Three joints of a robot arm need a solid end of travel, for the day the controller fails. The same part serves all three.

- It stands in a cast boss, iron in one place and aluminium in two. Each boss is at least 54 mm across and lets a hole go 40 mm deep.
- A lug on the other link strikes it sideways. The lug's face begins 6 mm above the boss (11 mm in the least loaded joint) and goes on past 30 mm. Nothing may stand higher than 30 mm.
- Worst steady push: 20.2 kN, from the shoulder motor's peak torque and the arm's weight at 123 mm radius. This must leave no damage.
- A blow at full speed may bend the part, but the casting must survive and the part be replaceable.
- A rubber buffer is glued round the exposed length.
- Workshop air, some grease.
- 900 a year.

A pin is enough for the steady push, so the question is its diameter. At 24 mm, with a 13 mm bore for drawing it out, the section modulus is 1,240 mm³. With 20.2 kN acting 16 mm above the boss, the stress is 20,200 × 16 / 1,240 = 261 MPa; at the very tip it would be 424 MPa. Quenched and tempered 42CrMo4 takes either without yielding, and bends rather than snaps in a harder blow.

The pin sits 36 mm deep, which spreads the load in the aluminium: 20,200 / (24 × 36) × (4 + 6 × 16 / 36) = 156 MPa at the mouth of the hole.

In a full-speed blow the aluminium gives before the pin does. With a yield of 750 MPa the pin folds only at (24³ - 13³) / 6 × 750 / 16 = 90,800 N, and the mouth of the hole then bears 156 × 90.8 / 20.2 = 701 MPa, three and a half times the 200 MPa or so at which cast aluminium yields. So the pin does not spare those two castings, and this need is missed.

A softer pin does not cure it in the bosses given. Bored as it is, the pin folds at 1.56 times the load at which it begins to yield, and the lug may touch its tip first. The softest steel that takes the steady push there folds at 1.56 × 20.2 × 26 / 16 = 51.2 kN at mid-height. The best seat in a 54 mm boss, half as wide as the boss and 40 mm deep, then bears 51,200 / (27 × 40) × (4 + 6 × 16 / 40) = 303 MPa.

Even that soft pin needs a steel bush at least 42 mm across, 51,200 / (42 × 40) × 6.4 = 195 MPa, in a boss of 84 mm. Neither casting has room for it: in the lower arm a cored hollow begins 29 mm from the pin's axis, and on the elbow so wide a boss would meet the lower arm before the pin does. The choice is the lead engineer's: a softer pin in such bushes, with a shorter hollow in the arm and less travel at the elbow, or an aluminium casting that is changed along with the pin after a full-speed blow. Until that is settled, a casting so struck must not go back to work.

It is turned from bar and ground to 24.03 mm, a 0.03 mm press in a reamed hole, so no screw stands in the load path. It stands 26 mm proud, which gives the lugs 15 to 20 mm of contact. Both ends have a 1 mm chamfer, and the tapped end goes in first.

The hole is blind, and a smooth pin would have nothing to draw it out by once it is bent. So a 13 mm bore runs from the outer end to 12 mm below the boss, and the last 24 mm are tapped M12 right through. The thread lies below the bend, and a puller still finds it when the bent end is sawn off. The press grips the iron with 66 MPa at most, so the pin comes out at 66 × π × 24 × 36 × 0.15 = 27,000 N; an M12 screw of class 8.8 holds 49,000 N. The open bore also lets the air out of the hole as the pin goes in. It takes 9% off the section modulus of a plain pin and raises the stress from 238 MPa to 261 MPa, which the steel takes as well.

The part in OpenSCAD (millimetres):

```openscad
// Stop pin.

$fn = 96;

PRESS = 0.03;
STOP_D = 24;
STOP_SUNK = 36;
STOP_H = 26;
STOP_CHAMFER = 1;
// a puller's M12 thread, drawn at its nominal diameter, from PULL_Z through the inner end; the bore that leads to it
PULL_TAP = 12;
PULL_BORE = 13;
PULL_Z = -12;

module stop_pin() {
    r = (STOP_D + PRESS) / 2;
    c = STOP_CHAMFER;

    rotate_extrude()
        polygon([
            [PULL_TAP / 2, -STOP_SUNK],
            [r - c, -STOP_SUNK],
            [r, -STOP_SUNK + c],
            [r, STOP_H - c],
            [r - c, STOP_H],
            [PULL_BORE / 2, STOP_H],
            [PULL_BORE / 2, PULL_Z],
            [PULL_TAP / 2, PULL_Z]
        ]);
}

stop_pin();
```
